The needle on our injection device needs a cover that keeps it clean and untouched until the nurse pulls it off, with 5 to 20 N. Datum: the hub's front face, on the needle's axis.

The hub has a round socket behind that face, 7.1 mm across and 7.7 deep. Three ribs in it, 0.6 wide, have their crests on a 6.7 circle from 2.3 behind the face inwards. In the middle stands a post, 4.6 across at 4.5 behind the face and 3.7 at its end, 3.5 ahead. The needle's point is 39.7 ahead.

In the pack a hinged shield lies close under the cover; its saddle, 4.3 from the needle's axis, is about 22 ahead. Fingers must get a grip. One is used per device, 5,000,000 a year.

A closed sleeve in medical polypropylene does the job, moulded on one long core. It gives a little, so friction on the hub's three ribs can hold it without a catch. The spigot is 6.95 mm across and 4.5 long, 0.25 over the rib crests. It meets them over its last 2.2 mm, so the grip ends after a short pull. The force has to be tested; I expect about 8 N.

The bore starts at 5.9 mm, which clears the hub's post by about 0.6 a side, and narrows with 0.6° draft so the core can leave. The sleeve reaches 43.4 mm ahead of the hub, and its 0.6 end wall stays 3.1 clear of the point.

Outside it tapers from 8.3 to 7 mm, within the shield's saddle. Two flats, 6.7 narrowing to 5.8 across, give finger and thumb a hold.

The model, in OpenSCAD:

```openscad
// Cap.

$fn = 96;
eps = 0.01;

DRAFT = tan(0.6);
PLAY = 0.15;
SOCKET_D = 7.1;

CAP_L = 43.4;
CAP_D = 8.3;
CAP_END_D = 7;
FLAT_X = 6.5;
FLAT_Z = 3.35;
FLAT_END_Z = 2.9;

SPIGOT_L = 4.5;
SPIGOT_D = SOCKET_D - PLAY;
CAP_BORE = 5.9;
CAP_WALL = 0.6;

spigot = SPIGOT_D / 2;
end = CAP_L - CAP_WALL;

function xy(row) = [row[0], row[1]];
function unit(v) = v / norm(v);

// The arc that rounds corner p between its neighbours a and b.
function arc(a, p, b, r, steps = 12) =
    let (
        u = unit(a - p),
        v = unit(b - p),
        half = acos(u * v) / 2,
        centre = p + unit(u + v) * r / sin(half),
        from = p + u * r / tan(half) - centre,
        to = p + v * r / tan(half) - centre,
        start = atan2(from[1], from[0]),
        sweep = (atan2(to[1], to[0]) - start + 540) % 360 - 180
    )
    [for (i = [0:steps])
        let (t = start + sweep * i / steps)
        centre + r * [cos(t), sin(t)]];

// The points of the rows; a third number rounds that corner.
function outline(rows) =
    let (n = len(rows))
    [for (i = [0:n - 1])
        each (len(rows[i]) > 2
            ? arc(xy(rows[(i + n - 1) % n]), xy(rows[i]), xy(rows[(i + 1) % n]), rows[i][2])
            : [rows[i]])];

// The rows, and back along their mirror image.
function both_sides(rows) =
    concat(rows, [for (i = [len(rows) - 1:-1:0])
        [for (j = [0:len(rows[i]) - 1]) j == 1 ? -rows[i][j] : rows[i][j]]]);

// Rows of [x, radius], turned about the X axis.
module revolve_x(rows) {
    rotate([0, 90, 0])
        rotate_extrude()
            polygon([for (p = outline(rows)) [p[1], p[0]]]);
}

// Rows of [x, z], extruded both ways along Y.
module extrude_y(rows) {
    rotate([90, 0, 0])
        linear_extrude(height = 2 * CAP_D, center = true)
            polygon(outline(rows));
}

module body() {
    intersection() {
        revolve_x([
            [-SPIGOT_L, 0],
            [-SPIGOT_L, spigot - 0.2],
            [0.6 - SPIGOT_L, spigot],
            [0, spigot],
            [0, CAP_D / 2],
            [CAP_L, CAP_END_D / 2, 0.5],
            [CAP_L, 0]
        ]);
        // Two flats, which run out in a scallop
        extrude_y(both_sides([
            [-SPIGOT_L - eps, CAP_D],
            [FLAT_X - 0.5, CAP_D / 2 + 0.1],
            [FLAT_X + 2, FLAT_Z, 4],
            [CAP_L - 0.2, FLAT_END_Z, 0.6],
            [CAP_L + 0.3, FLAT_END_Z - 0.5]
        ]));
    }
}

module bore() {
    intersection() {
        revolve_x([
            [-SPIGOT_L - eps, 0],
            [-SPIGOT_L - eps, CAP_BORE / 2],
            [-SPIGOT_L, CAP_BORE / 2],
            [end, CAP_BORE / 2 - (end + SPIGOT_L) * DRAFT],
            [end, 0]
        ]);
        extrude_y(both_sides([
            [-SPIGOT_L - 2 * eps, CAP_BORE],
            [-SPIGOT_L, CAP_BORE],
            [FLAT_X + 1, FLAT_Z - CAP_WALL],
            [CAP_L, FLAT_END_Z - CAP_WALL]
        ]));
    }
}

difference() {
    body();
    bore();
}
```
